A sun gear that is either held still or left free, in a planetary stage of a bicycle hub. 100,000 a year, in grease.

Datum: underside of the plate that closes the stage; up is positive. Three planet wheels of 24 teeth (module 0.8, 20 degrees, no shift), from −7.2 to −0.2, orbit at radius 24. The stage needs 36 teeth here. The plate has a 26.2 mm bore, at least 3.5 mm deep, which can centre the gear. Another gear lies below −7.4.

Inside is a tube 18.6 mm across that does not turn with the gear. Two opposite pawls, 7.4 mm wide and centred at −1.5, rise through it to radius 10.9, lying about 33 degrees from folded. They must hold the gear against 13.3 N m clockwise, seen from above, each pushing along a line 6.7 mm off the axis, and click when it turns back. The pawls fold back inside the tube to free it.

Held by only two pawls, this gear is a thin ring pushed at two points: 13.3/2/0.0067 = 1.0 kN each. Tooth roots and ratchet both need a hard skin on a tough core, so it is 16MnCr5, cold forged, broached, hobbed, carburised and ground on its journal.

A plain 26 mm hub runs through the gear and rises 2.7 mm into the plate's bore, where it turns with 0.1 mm a side. The hub is smaller than the tooth roots at 26.8 mm, so the hob runs out freely over it.

The bore is 19.4 mm, 0.4 mm clear of the tube. Twelve ratchet teeth are broached right through; an even number lets both pawls catch together. Each holding face stands square to the raised pawl, so the load neither lifts nor folds it. The ratchet's roots are rounded to 1 mm, because the pawls bend the rim there. About 2.3 mm of steel is left under the gear teeth.

The part in CadQuery (millimetres):

```python
"""Small sun."""

from math import acos, atan2, cos, degrees, pi, radians, sin, tan
import cadquery as cq

AXLE_R = 8
RUN, END_PLAY = 0.1, 0.2  # a side, and along the axis
MODULE = 0.8
PRESSURE_ANGLE = 20
BACKLASH = 0.06
SMALL_SUN = 36
WHEEL_W = 7
PINION_W = 16.3
HUB_R = 13
SMALL_HUB_L = 2.9
PLATE_T = 4
CARRIER_T = 8
GAP = PINION_W + 2 * END_PLAY  # between a carrier and the plate that closes it
STAGE_L = GAP + CARRIER_T + 0.3 + PLATE_T
SUN_PIVOT = (3, 6)
SUN_PAWL_L = 7.2
SUN_LIFT = 33
RATCHET_TEETH = 12
RATCHET_FILLET = 1
COMB_R = AXLE_R + RUN
COMB_T = 1.2
SUN_BORE_R = COMB_R + COMB_T + 0.4


def polar(r, angle, centre=(0, 0)):
    return centre[0] + r * cos(radians(angle)), centre[1] + r * sin(radians(angle))


def gear(teeth, shift=0, thinned=BACKLASH, tip=1, root=1.25, rounding=0.35, module=MODULE, phase=0):
    """Involute teeth, the first on +x; tip, root and rounding are in modules, phase in teeth."""
    pressure, pitch_r = radians(PRESSURE_ANGLE), module * teeth / 2
    base, top, bottom = pitch_r * cos(pressure), pitch_r + module * (shift + tip), pitch_r + module * (shift - root)
    foot = max(base, bottom + rounding * module)

    def flank(tooth, side, r):
        roll = acos(base / r)
        half = (pi / 2 + 2 * shift * tan(pressure) - thinned / module) / teeth + tan(pressure) - pressure - tan(roll) + roll
        return polar(r, 360 * (tooth + phase) / teeth + side * degrees(half))

    profile = cq.Workplane("XY").moveTo(*flank(0, -1, foot))
    for k in range(teeth):
        rise, fall = ([flank(k, side, r) for r in (foot, 0.6 * foot + 0.4 * top, top)] for side in (-1, 1))
        profile = (
            profile.threePointArc(rise[1], rise[2])
            .lineTo(*fall[2])
            .threePointArc(fall[1], fall[0])
            .threePointArc(polar(bottom, 360 * (k + phase + 0.5) / teeth), flank(k + 1, -1, foot))
        )
    return profile.close()


def sun_ratchet():
    """Each holding face stands square to the raised pawl, so that only friction holds a loaded pawl against being folded. The roots are round, since the pawls bend the rim."""
    square = 180 - SUN_LIFT + 1.5
    low, root = (polar(reach, square + 90, polar(SUN_PAWL_L + 0.04, square, SUN_PIVOT)) for reach in (1.3, -1.8))
    ramp = polar(SUN_BORE_R - 0.3, degrees(atan2(root[1], root[0])) - 14)
    notch = (
        cq.Workplane("XY")
        .polyline([ramp, root, low])
        .close()
        .extrude(STAGE_L, both=True)
        .edges("|Z")
        .edges(cq.selectors.NearestToPointSelector((*root, 0)))
        .fillet(RATCHET_FILLET)
    )
    ratchet = cq.Workplane("XY").circle(SUN_BORE_R).extrude(STAGE_L, both=True)
    for k in range(RATCHET_TEETH):
        ratchet = ratchet.union(notch.rotate((0, 0, 0), (0, 0, 1), 360 * k / RATCHET_TEETH))
    return ratchet


def make_sun(teeth, shift, gear_z, gear_w, hub_z):
    hub = cq.Workplane("XY", origin=(0, 0, gear_z)).circle(HUB_R).extrude(hub_z - gear_z)
    return gear(teeth, shift).extrude(gear_w).translate((0, 0, gear_z)).union(hub).cut(sun_ratchet())


SMALL_SUN_SIZES = SMALL_SUN, 0, -END_PLAY - WHEEL_W, WHEEL_W, SMALL_HUB_L - END_PLAY

result = make_sun(*SMALL_SUN_SIZES)
```
